Design the shaft of a 400 W servo motor. Positions are behind the mounting face.

- Output end: 14 h6, from -30 to the face, for a 5 x 5 x 20 key centred at -17; M5 thread 15 deep in the end. A lip seal runs on it up to 2 mm.
- Front bearing: bore 15, from 4.8 to 15.8, pressed on from the front.
- Rotor core: bore 16, with a 2 mm ring at each end, from 19 to 61 together, pushed on from the rear.
- Rear bearing: bore 12, from 72 to 80, pressed on from the rear.
- Encoder hub: clamps the rear bearing's inner ring. It has a pilot 5.97 across and 3 long, then an M5 stud reaching 10.5 mm forward of the bearing's rear face.
- Loads: 245 N sideways at -17, 74 N endways, 3.81 N m peak, up to 5000 rpm.
- Yearly need: 20,000.

Bending is greatest at the front bearing: 245 × 27.3 = 6,690 N mm, or 22 MPa in the 14.5 mm run-out there. Plain C45 is ample for that, turned from bar in two chuckings and ground between its own centres, so that journals and output end run true together. Untreated, it is too soft under the seal, whose lip rubs at 3.7 m/s at 5000 rpm and would wear a groove. So the output end is induction-hardened from -4 to 3 mm before it is ground, to at least 45 HRC, and the hard layer is still at least 0.3 mm deep afterwards. The band stops 3 mm short of the keyway, whose end could crack in the quench, and 0.8 mm short of the cone up to the front journal.

The diameters step down both ways from a 19 mm collar between front bearing and core, so every part slides over smaller steps to its seat. Journals are 0.006 mm over the bearing bores. The core's seat is a straight knurl, 16.08 over its crests, which carries 3.81/0.008 = 476 N at peak without a second key. A 15 mm neck gives the rear bearing its shoulder. Run-outs 1.5 mm wide and 0.25 deep let the wheel reach both bearing shoulders.

The rear end stops 0.3 mm short of the bearing's face, so the hub clamps the ring and not the shaft. A 6 mm seat ahead of the M5 thread centres the hub and still leaves 3 mm of journal wall.

CAD program (FreeCAD, mm):

```python
"""Shaft."""

import math

import FreeCAD as App
import Part
from FreeCAD import Vector

LEAD_IN = 0.5
M5 = (5, 0.8, 4.2, 5.5)
DRILL_POINT = 140
WASHER_AT = 2.8
FRONT_BEARING = (15, 35, 11, 21.4, 6)  # 6202, clearance C3
REAR_BEARING = (12, 28, 8, 17.1, 4.8)  # 6001, clearance C3
JOURNAL_GRIP = 0.006
WAVE_HIGH = 2
FRONT_BEARING_AT = WASHER_AT + WAVE_HIGH
REAR_BEARING_AT = 72
RETAINER_AT = REAR_BEARING_AT + REAR_BEARING[2]
SHAFT_D, SHAFT_OUT, SHAFT_CHAMFER = 13.995, 30, 0.8  # induction-hardened under the seal, from -4 to 3, to at least 45 HRC, then ground
KEY_W = 5
KEY_L = 20
KEY_AT = -17
KEYWAY_FLOOR = 4
KEY_GRIP = 0.04  # P9
END_THREAD, END_DRILLED = 15, 18.5
COLLAR_D = 19
CORE_BORE, KNURL_GRIP = 16, 0.08  # over the crests of a straight knurl, which is drawn plain
NECK_D = 15
HUB_SEAT_D, HUB_SEAT_DEPTH, HUB_THREAD, HUB_DRILLED = 6, 3.5, 12.5, 16  # in the rear end
UNDERCUT_W, UNDERCUT_DEPTH = 1.5, 0.25  # wheel run-outs
DRAW_GAP = 0.3  # the hub bears on the bearing, not on the shaft
SHAFT_END_AT = RETAINER_AT - DRAW_GAP
SHEET, SHEETS, STACK_AT = 0.5, 76, 21  # a sheet counts with its varnish; each pack is built to its height within 0.25, by a sheet more or less
STACK = SHEET * SHEETS
STACK_END = STACK_AT + STACK
RING_T = 2


def lean(height, angle):
    return height * math.tan(math.radians(angle))


def section(*points):
    """A half section (r, z), to be revolved about z."""
    corners = [Vector(r, 0, z) for r, z in points]
    return Part.Face(Part.makePolygon(corners + corners[:1]))


def revolve(profile):
    return profile.revolve(Vector(0, 0, 0), Vector(0, 0, 1), 360)


def blind_hole(screw, thread, drilled, face=0, way=1):
    """Half section of a tapped blind hole that runs from z = face."""
    d, _, drill, _ = screw
    steps = [(0, 0), (d / 2, 0), (d / 2, thread), (drill / 2, thread), (drill / 2, drilled), (0, drilled + lean(drill / 2, 90 - DRILL_POINT / 2))]
    return section(*[(r, face + way * z) for r, z in steps])


def shaft_front(stock=0):
    """Outline (r, z) from the tip to the collar; stock is left on the faces that are ground."""
    out, journal, shoulder = SHAFT_D / 2 + stock, (FRONT_BEARING[0] + JOURNAL_GRIP) / 2 + stock, FRONT_BEARING_AT + FRONT_BEARING[2]
    step = FRONT_BEARING_AT - 1
    return [(SHAFT_D / 2 - SHAFT_CHAMFER, -SHAFT_OUT), (out, SHAFT_CHAMFER + stock - SHAFT_OUT), (out, step), (journal, FRONT_BEARING_AT), (journal, shoulder), (COLLAR_D / 2, shoulder)]


def shaft_rear(stock=0):
    """Outline (r, z) from the rear end to the collar"""
    journal, seat = (REAR_BEARING[0] + JOURNAL_GRIP) / 2 + stock, (CORE_BORE + KNURL_GRIP) / 2
    seat_end, collar = STACK_END + RING_T + 0.5, STACK_AT - RING_T
    return [(journal - stock - LEAD_IN, SHAFT_END_AT), (journal, SHAFT_END_AT - LEAD_IN - stock), (journal, REAR_BEARING_AT),
            (NECK_D / 2, REAR_BEARING_AT), (NECK_D / 2, seat_end + 1), (seat, seat_end), (seat, collar), (COLLAR_D / 2, collar)]


UNDERCUTS = [(FRONT_BEARING[0], FRONT_BEARING_AT + FRONT_BEARING[2] - UNDERCUT_W), (REAR_BEARING[0], REAR_BEARING_AT)]  # journal, and where its run-out begins
CENTRES = (M5[0] / 2 + 0.3, HUB_SEAT_D / 2 + LEAD_IN)  # radii of the 60 degree centres, front and rear

shaft = revolve(section((0, -SHAFT_OUT), *shaft_front(), *shaft_rear()[::-1], (0, SHAFT_END_AT)))
for d, z in UNDERCUTS:
    shaft = shaft.cut(revolve(section((d / 2 - UNDERCUT_DEPTH, z), (d / 2 + 1, z), (d / 2 + 1, z + UNDERCUT_W), (d / 2 - UNDERCUT_DEPTH, z + UNDERCUT_W))))
shaft = shaft.cut(revolve(blind_hole(M5, END_THREAD, END_DRILLED, -SHAFT_OUT)))
shaft = shaft.cut(revolve(blind_hole(M5, HUB_THREAD, HUB_DRILLED, SHAFT_END_AT, -1)))
shaft = shaft.cut(Part.makeCylinder(HUB_SEAT_D / 2, HUB_SEAT_DEPTH, Vector(0, 0, SHAFT_END_AT - HUB_SEAT_DEPTH)))
for mouth, face, way in zip(CENTRES, (-SHAFT_OUT, SHAFT_END_AT), (1, -1)):
    shaft = shaft.cut(revolve(section((0, face), (mouth, face), (0, face + way * lean(mouth, 60)))))

r = (KEY_W - KEY_GRIP) / 2
reach = (KEY_L - KEY_W) / 2 + KEY_GRIP
low, high = KEY_AT - reach, KEY_AT + reach
a, b = Vector(-r, KEYWAY_FLOOR, low), Vector(-r, KEYWAY_FLOOR, high)
c, d = Vector(r, KEYWAY_FLOOR, high), Vector(r, KEYWAY_FLOOR, low)
keyway = Part.Wire([
    Part.LineSegment(a, b).toShape(),
    Part.Arc(b, Vector(0, KEYWAY_FLOOR, high + r), c).toShape(),
    Part.LineSegment(c, d).toShape(),
    Part.Arc(d, Vector(0, KEYWAY_FLOOR, low - r), a).toShape(),
])
shaft = shaft.cut(Part.Face(keyway).extrude(Vector(0, KEY_W, 0)))

result = shaft.removeSplitter()
Part.show(result)
```
